One half of a splash-proof thermostat box, split lengthwise. It carries the cable and stays on the heater when the other half comes off. Take x from the heater's shoulder, y across, z out from the seam.

- Heater neck, on the axis: 52 mm across, x 14.7–30.2. It has a 58 mm ridge at 17.5–19.5 with a lug out to radius 32.5, and a sealing ring at 20.2–22.8. The box turns on it, short of a full turn, and is then clamped against 9 Nm. Leaning on the box puts 1.3 kN on the neck.
- Front plate: flange 80.4 × 66.4, x 114.5–119.
- Steel bracket: back at z 33, screws of 2.9 mm at x 42 and 70, y −19; its parts reach z 37.
- M20 cable gland: x 48, z 21, on the −y side.
- Other half: 102 × 90 mm at the seam from x 20, 4.2 mm screws at x 25.5 and 116.5, y ±40.5, 13 mm deep; 2 mm seam gasket.
- Mains inside; 10,000 a year.

The box holds mains parts and a clamping load, so I mould it in flame-retardant PA6-GF30 with 2.5 mm walls, 1° of draft outside, and one slide for the gland's 20.4 mm hole.

Webs with a 52 mm bore sit on the neck at x 15–17, 20–23 and 27–29.4. The middle one covers the sealing ring. The ridge runs in the hollow between the first two, so the box cannot slide off. A 3 mm rib there, from radius 29.5 outward, meets the lug and stops the turn. The innermost web takes the leaning load at 1,300 / (52 × 2.4) = 10 MPa.

Two posts meet the bracket's back, with pilot holes for its screws. Corner posts have 3.7 mm pilots, 14 mm deep, in which the box screws cut their thread.

A lap stands 1.8 mm proud and reaches 5.5 mm over the other half, to shed splashes. Its mouth is flared by 0.7 mm for easy closing. The gasket's seat is 0.8 mm deep.

The model, in FreeCAD:

```python
"""Gland half."""

import FreeCAD as App
import Part
from FreeCAD import Vector
from math import acos, cos, degrees, radians, sin, tan

NECK_D = 52
BOX_FROM, BOX_L, BOX_H, HALF_W, EDGE_R = 20, 102, 90, 43, 3
BOX_END, BOX_MID = BOX_FROM + BOX_L, BOX_FROM + BOX_L / 2
WALL, END_WALL, DRAFT, RIB_DRAFT, PLAY = 2.5, 10, 1, 0.6, 0.2
GAP, LEAD_IN, LEAD_IN_L = 0.3, 0.7, 2.5  # between mouldings, and where the cover meets lap and plate
COLLAR_WEB = 2
SADDLE = (27, 29.4)
STOP_W = 3
STOP_R = 29.5
NOTCH_L, NOTCH_H, NOTCH_R = 10, 9, 4.5
SCREW_X = (BOX_FROM + NOTCH_L - NOTCH_R, BOX_END - NOTCH_L + NOTCH_R)
SCREW_Y = BOX_H / 2 - NOTCH_H + NOTCH_R
BASE_SEATS = 16.5
PILOT_D = 3.7
PILOT_L = 14
POSTS, POST_D, POST_PILOT, POST_PILOT_L = [(42, 19), (70, 19)], 6, 2.5, 8.3  # for two ST2.9 that hold the bracket in the gland half
COLLAR_D, COLLAR_L, COLLAR_R = 83, 5, 1.5
LAP_T, LAP_L, LAP_RAMP = 1.8, 5.5, 3.5
PORT_X = 48
PORT_Z = 21
GLAND_HOLE = 20.4
PORT_Y = BOX_H / 2 - PORT_Z * tan(radians(DRAFT))
WINDOW = (38, 31, 2.5)  # half width, half height and corner radius round the front plate; kept clear of the screw posts
GROOVE, GROOVE_W = (40.5, 33.5, 5), 5.7  # takes the plate's flange
PLATE_Z = 114.5
FLANGE_L = 4.5
SEAM_W = 3
SEAM_DEPTH = 0.8
BRACKET_T = 2
LEG_X = 31


def outline(arcs, z):
    """A closed wire at height z, symmetric in y, of arcs joined by lines.

    The arcs are (centre x, centre y, radius, from angle, to angle) along the -y half; radius 0 is a sharp corner.
    """
    arcs = arcs + [(x, -y, r, -end, -start) for x, y, r, start, end in reversed(arcs)]
    corners = [
        [Vector(x + r * cos(radians(a)), y + r * sin(radians(a)), z) for a in (start, (start + end) / 2, end)]
        for x, y, r, start, end in arcs
    ]
    edges = []
    for i, (first, middle, last) in enumerate(corners):
        before = corners[i - 1][2]
        if before.distanceToPoint(first) > 1e-6:
            edges.append(Part.LineSegment(before, first).toShape())
        if first.distanceToPoint(middle) > 1e-6:
            edges.append(Part.Arc(first, middle, last).toShape())
    return Part.Wire(edges)


def notched(inset, z):
    """The box's outline with its four corner notches, which are round about the screws."""
    (near, far), r = SCREW_X, NOTCH_R + inset
    floor, top = SCREW_Y - r, BOX_H / 2 - inset
    return outline(
        [
            (BOX_FROM + inset, -floor, 0, 0, 0),
            (near, -SCREW_Y, r, 90, 0),
            (near + r, -top, 0, 0, 0),
            (far - r, -top, 0, 0, 0),
            (far, -SCREW_Y, r, 180, 90),
            (BOX_END - inset, -floor, 0, 0, 0),
        ],
        z,
    )


def room_outline(inset, z):
    """The room's outline inside the notched walls, between the neck's seam and the end wall."""
    corner = 2
    (near, far), r = SCREW_X, NOTCH_R + WALL + corner
    start, end = BOX_FROM + SEAM_W + corner, BOX_END - END_WALL - corner
    floor, top = SCREW_Y - r, BOX_H / 2 - WALL - corner  # the top is level with the screws
    angle = degrees(acos((end - far) / r))
    side = SCREW_Y - r * sin(radians(angle))
    rounding = corner - inset
    return outline(
        [
            (start, -floor, rounding, 180, 270),
            (near, -SCREW_Y, r - rounding, 90, 0),
            (near + r, -top, rounding, 180, 270),
            (far - r, -top, rounding, 270, 360),
            (far, -SCREW_Y, r - rounding, 180, angle),
            (end, -side, rounding, angle + 180, 360),
        ],
        z,
    )


def drafted(section, height, radius):
    """A drafted block on a section, with its top edges rounded."""
    block = Part.makeLoft([section(0, 0), section(height * tan(radians(DRAFT)), height)], True, True)
    top = max(block.Faces, key=lambda face: face.CenterOfMass.z)
    return block.makeFillet(radius, top.Edges)


def slab(x0, x1, half_width, half_height, radius=0, disc=0):
    """A drafted slab across the heater, from x0 to x1, with round corners or trimmed to a disc."""
    sections = []
    for z in (0, half_width):
        inset = z * tan(radians(RIB_DRAFT))
        left, right, side = x0 + inset, x1 - inset, half_height - inset
        points = [(left, -side), (right, -side), (right, side), (left, side), (left, -side)]
        sections.append(Part.makePolygon([Vector(x, y, z) for x, y in points]))
    piece = Part.makeLoft(sections, True, True)
    if radius:
        edges = [
            edge
            for edge in piece.Edges
            if edge.BoundBox.ZMin > half_width - 0.01 and edge.BoundBox.YLength < 0.01
        ]
        piece = piece.makeFillet(radius, edges)
    if disc:
        cylinder = Part.makeCylinder(disc / 2, 2 * BOX_L)
        piece = piece.common(cylinder.rotated(Vector(0, 0, 0), Vector(0, 1, 0), 90))
    return piece


def rib(x0, x1, half_width, half_height):
    """A slab that widens upwards from its size at the foot."""
    out = half_width * tan(radians(RIB_DRAFT))
    return (
        slab(x0 - out, x1 + out, half_width, half_height + out)
        .rotated(Vector(0, 0, 0), Vector(1, 0, 0), 180)
        .translated(Vector(0, 0, half_width))
    )


def hollow():
    """The room inside one half, with its openings at both ends."""
    front, groove = BOX_FROM - COLLAR_L, PLATE_Z + FLANGE_L / 2
    room = drafted(room_outline, HALF_W - WALL, 1)
    room = room.fuse(slab(BOX_END - 2 * END_WALL, BOX_END + END_WALL, *WINDOW))
    room = room.fuse(slab(groove - GROOVE_W / 2, groove + GROOVE_W / 2, *GROOVE))

    # the groove's flared mouth
    mouth, throat = GROOVE_W / 2 + LEAD_IN, GROOVE_W / 2 - PLAY / 2
    points = [(-mouth, 0), (mouth, 0), (throat, LEAD_IN_L), (-throat, LEAD_IN_L), (-mouth, 0)]
    profile = Part.makePolygon([Vector(groove + x, -BOX_H, z) for x, z in points])
    flare = (
        Part.Face(profile)
        .extrude(Vector(0, 2 * BOX_H, 0))
        .common(slab(groove - GROOVE_W, groove + GROOVE_W, *GROOVE))
    )
    return (
        room.fuse(flare)
        .cut(rib(*SADDLE, HALF_W, BOX_H / 2))
        .fuse(slab(front + COLLAR_WEB, BOX_FROM, HALF_W, BOX_H / 2, disc=COLLAR_D - 2 * WALL))
        .fuse(slab(front - COLLAR_L, BOX_MID, HALF_W, BOX_H / 2, disc=NECK_D))
    )


def shell(seat):
    """The outside of a half: notched corners, screw posts up to the seats, and half the collar."""
    body = drafted(notched, HALF_W, EDGE_R)
    posts = rim([(0, 0), (seat, -seat * tan(radians(DRAFT)))])
    collar = slab(BOX_FROM - COLLAR_L, BOX_FROM + WALL, HALF_W, BOX_H / 2, disc=COLLAR_D)
    front = min(collar.Faces, key=lambda face: face.CenterOfMass.x)
    collar = collar.makeFillet(COLLAR_R, [edge for edge in front.Edges if edge.Curve.TypeId != "Part::GeomLine"])
    return body.fuse(posts).fuse(collar)


def seam_outline():
    """The gasket runs from the neck ring, inside both screws, to the plate's ring."""
    top, floor, w = BOX_H / 2, BOX_H / 2 - NOTCH_H, SEAM_W
    left, right, foot = BOX_FROM + NOTCH_L, BOX_END - NOTCH_L, NECK_D / 2
    return [(BOX_FROM, foot, 0.5), (BOX_FROM + w, foot, 0.5), (BOX_FROM + w, floor - w, 0.5), (left + w, floor - w, NOTCH_R + w), (left + w, top - w, 0.5),
            (right - w, top - w, 0.5), (right - w, floor - w, NOTCH_R + w), (BOX_END, floor - w, 0.5), (BOX_END, floor, 0.5), (right, floor, NOTCH_R),
            (right, top, 0.5), (left, top, 0.5), (left, floor, NOTCH_R), (BOX_FROM, floor, 0.5)]


def seam_seats():
    corners = seam_outline()
    profile = Part.makePolygon([Vector(x, y, 0) for x, y, radius in corners + corners[:1]])
    seat = Part.Face(profile).extrude(Vector(0, 0, SEAM_DEPTH))
    for x, y, radius in corners:
        middle = Vector(x, y, SEAM_DEPTH / 2)
        edge = min(seat.Edges, key=lambda e: e.CenterOfMass.distanceToPoint(middle))
        seat = seat.makeFillet(radius, [edge])
    return seat.fuse(seat.mirror(Vector(0, 0, 0), Vector(0, 1, 0)))


def rim(levels, start=BOX_FROM, height=BOX_H, radius=EDGE_R):
    """A loft round the box's outline, through (z, how far it stands out)."""
    y = radius - height / 2
    outlines = [
        outline([(start + radius, y, radius + out, 180, 270), (BOX_END - radius, y, radius + out, 270, 360)], z)
        for z, out in levels
    ]
    return Part.makeLoft(outlines, True, True)


def cones(points, z, bottom_r, top_r, height):
    """Upright cones that stand on z at the points."""
    return [Part.makeCone(bottom_r, top_r, height, Vector(x, y, z)) for x, y in points]


lap, lean = [(-LAP_L, LAP_T - PLAY / 2), (0, LAP_T), (LAP_RAMP, -PLAY)], LAP_L * tan(radians(DRAFT))

# the raised lap, on collar and box: a lip over the cover, a ramp on this half
behind = Part.makeBox(BOX_L, 2 * BOX_H, 2 * BOX_H, Vector(SCREW_X[0], -BOX_H, -BOX_H))
half = rim(lap, BOX_FROM - COLLAR_L + COLLAR_WEB, COLLAR_D, 0.5).cut(behind)
half = half.fuse(rim(lap))
half = half.cut(rim([(-LAP_L, GAP + LEAD_IN), (LEAD_IN_L - LAP_L, GAP + PLAY / 4), (0, GAP)]))
for x, clear in ((BOX_FROM, COLLAR_D / 2 + GAP), (BOX_END, WINDOW[1] + GAP)):  # it stops at the collar's front and at the plate
    points = [(-clear - lean, -LAP_L), (clear + lean, -LAP_L), (clear, 0), (-clear, 0), (-clear - lean, -LAP_L)]
    profile = Part.makePolygon([Vector(x - COLLAR_L, y, z) for y, z in points])
    half = half.cut(Part.Face(profile).extrude(Vector(2 * COLLAR_L, 0, 0)))

half = half.fuse(shell(BASE_SEATS)).cut(hollow()).cut(seam_seats())
half = half.fuse(
    rib(BOX_FROM - COLLAR_L + 1, BOX_FROM + 1, COLLAR_D / 2 - STOP_R - 1, STOP_W / 2).translated(Vector(0, 0, STOP_R))
)

posts = [(x, -y) for x, y in POSTS]
half = half.fuse(cones(posts, LEG_X + BRACKET_T, POST_D / 2, POST_D / 2 + PLAY, POST_PILOT_L))
half = half.cut(cones(posts, LEG_X + BRACKET_T, POST_PILOT / 2, (POST_PILOT - PLAY) / 2, POST_PILOT_L))

screws = [(x, side * SCREW_Y) for x in SCREW_X for side in (1, -1)]
half = half.cut(cones(screws, 0, PILOT_D / 2, PILOT_D / 2 - PILOT_L * tan(radians(RIB_DRAFT)), PILOT_L))

half = half.cut(
    Part.makeCylinder(GLAND_HOLE / 2, 3 * WALL, Vector(PORT_X, -PORT_Y - 3 * WALL / 2, PORT_Z), Vector(0, 1, 0))
)

result = half.removeSplitter()
Part.show(result)
```
